- A quadcopter's centre frame is two thin aluminium plates, one above the other, with their facing sides 24 mm apart. Alone they let the frame twist between the front and rear arms. This part joins them along one side.
- Datum: middle of the part, x along it, y up.
- Both plates have 3.2 mm holes for M3 screws at x = -54, 0 and +54. Screws enter 6.5 mm from above and below.
- Load: a one-foot landing of 265 N, 271 mm out from the centreline, twists the frame with 72 N·m. The two sides are 155 mm apart, so each carries about 460 N of vertical shear, in either direction.
- Keep it light.
- Quantity: 120 a year.

Shear between two plates is a truss's job, so I mill a flat lattice instead of adding more posts, which would only bend. It is 115 mm long and 24 mm high. Three posts, 7 × 6 mm, hold the M3 threads, 10 mm deep from each end.

Between them each bay has two diagonal struts that meet at the top, and a 1.5 mm rim along both edges. The struts lean 42 degrees. If one strut took the full 460 N it would see 460 / sin 42° = 690 N on 2 × 3.5 mm, about 99 MPa against 240 MPa yield for 6061-T6.

Only the posts need 6 mm for their threads, so the bays are cut back by 2.5 mm from one face, to 3.5 mm. The window corners have a 2.2 mm radius, so an ordinary small cutter can make them.

The part in CadQuery (millimetres):

```python
"""Frame web. Joins the plates into a deep beam on each side, so that the frame doesn't twist between the front and rear booms."""

import math
import cadquery as cq

SIDES = (-1, 1)
FRAME_GAP = 24
STANDOFF_THREAD = 10
WEB_PITCH = 54
WEB_T = 6
WEB_POST = 7
WEB_RIM = 1.5
WEB_STRUT = 2
WEB_RELIEF = 2.5

WEB_SCREWS = (-WEB_PITCH, 0, WEB_PITCH)

bay, high = WEB_PITCH - WEB_POST, FRAME_GAP - 2 * WEB_RIM
windows = cq.Workplane("XY").box(bay, high, WEB_T)
for side in SIDES:
    strut = (
        cq.Workplane("XY")
        .box(bay, WEB_STRUT, 2 * WEB_T)
        .rotate((0, 0, 0), (0, 0, 1), -side * math.degrees(math.atan2(high, bay / 2)))
        .translate((side * bay / 4, 0, 0))
    )
    windows = windows.cut(strut)
windows = windows.edges("|Z").fillet(2.2)

part = cq.Workplane("XY").box(2 * WEB_PITCH + WEB_POST, FRAME_GAP, WEB_T)
for side in SIDES:
    part = part.cut(windows.translate((side * WEB_PITCH / 2, 0, 0)))
part = (
    part.faces(">Z")
    .workplane(origin=(0, 0, 0))
    .rarray(WEB_PITCH, 1, 2, 1)
    .rect(bay, FRAME_GAP)
    .cutBlind(-WEB_RELIEF)
)

screws = (
    cq.Workplane("XZ", origin=(0, FRAME_GAP / 2, 0))
    .pushPoints([(x, 0) for x in WEB_SCREWS])
    .circle(3 / 2)
    .extrude(STANDOFF_THREAD)
)

result = part.cut(screws).cut(screws.mirror("XZ"))
```
